Design the fixed point that supports the free end of work on a dividing head's tailstock. It fits a Morse 2 socket, 17.78 mm at the mouth and narrowing 0.05 mm per mm, in a sliding quill, and enters the standard 60 degree centre holes of the work.

Thrust is 500 N, and a lopsided workpiece can add 350 N sideways. The work turns slowly on the point, often with little oil, and run-out may not exceed 0.005 mm. A 10 mm screw pushes on the back end, 64 mm inside the mouth, to eject the part. About 200 are wanted yearly.

Work rubs on this point, so hardness decides the material: O1 tool steel, turned, hardened to 60 HRC or more, then ground. The taper is ground first, and the point then with the shank seated in a true-running Morse 2 socket, so that both share one axis. For grinding the taper, the part runs between a hollow centre over the turned point and a small 60 degree hole in the back end. The flat left round that hole gives the ejecting screw something to push on.

The shank follows Morse 2 for 64 mm inside the mouth and 5 mm beyond it, so the taper always seats before the straight part arrives. A short cylinder, 18 mm across, then leads to the 60 degree cone, and the tip stands 33 mm out. Keeping it short holds the bending down: 350 N at 33 mm gives about 21 MPa at the mouth. The very tip is a flat 0.6 mm across, because a sharp one would chip.

The model, in FreeCAD:

```python
"""Tail centre."""

import FreeCAD as App
import Part
from FreeCAD import Vector
from math import radians, tan

TIGHT = 0.02
MT2 = (17.78, 0.05, 64)
CENTRE_HOLE = 3
TAIL_POINT = 33


def half_section(*corners):
    """The half section of a turned piece: (diameter, z) or (diameter, z, chamfer) at each corner."""
    at = [Vector(c[0] / 2, 0, c[1]) for c in corners]
    points = []
    for k, c in enumerate(corners):
        sides = (at[k - 1], at[(k + 1) % len(at)])
        points += [at[k] + (s - at[k]).normalize() * c[2] for s in sides] if len(c) > 2 else [at[k]]
    return Part.Face(Part.makePolygon(points + points[:1]))


def turned(*corners):
    """A half section revolved about z."""
    return half_section(*corners).revolve(Vector(0, 0, 0), Vector(0, 0, 1), 360)


def centre_hole(z):
    """The corners of the 60 degree hole by which a shaft's lower end runs on the lathe's centre."""
    return (0, z + CENTRE_HOLE / 2 / tan(radians(30))), (CENTRE_HOLE, z)


def morse(taper, depth):
    return taper[0] - taper[1] * depth


def point(d, z):
    """The corners of a 60 degree centre that begins at z."""
    return (d, z), (0.6, z + (d - 0.6) / 2 / tan(radians(30))), (0, z + (d - 0.6) / 2 / tan(radians(30)))


d = morse(MT2, -5) + TIGHT
# MT2 shank
result = turned(*centre_hole(-MT2[2]), (morse(MT2, MT2[2]) + TIGHT, -MT2[2], 1), (d, 5), *point(d, TAIL_POINT - 15))
Part.show(result)
```
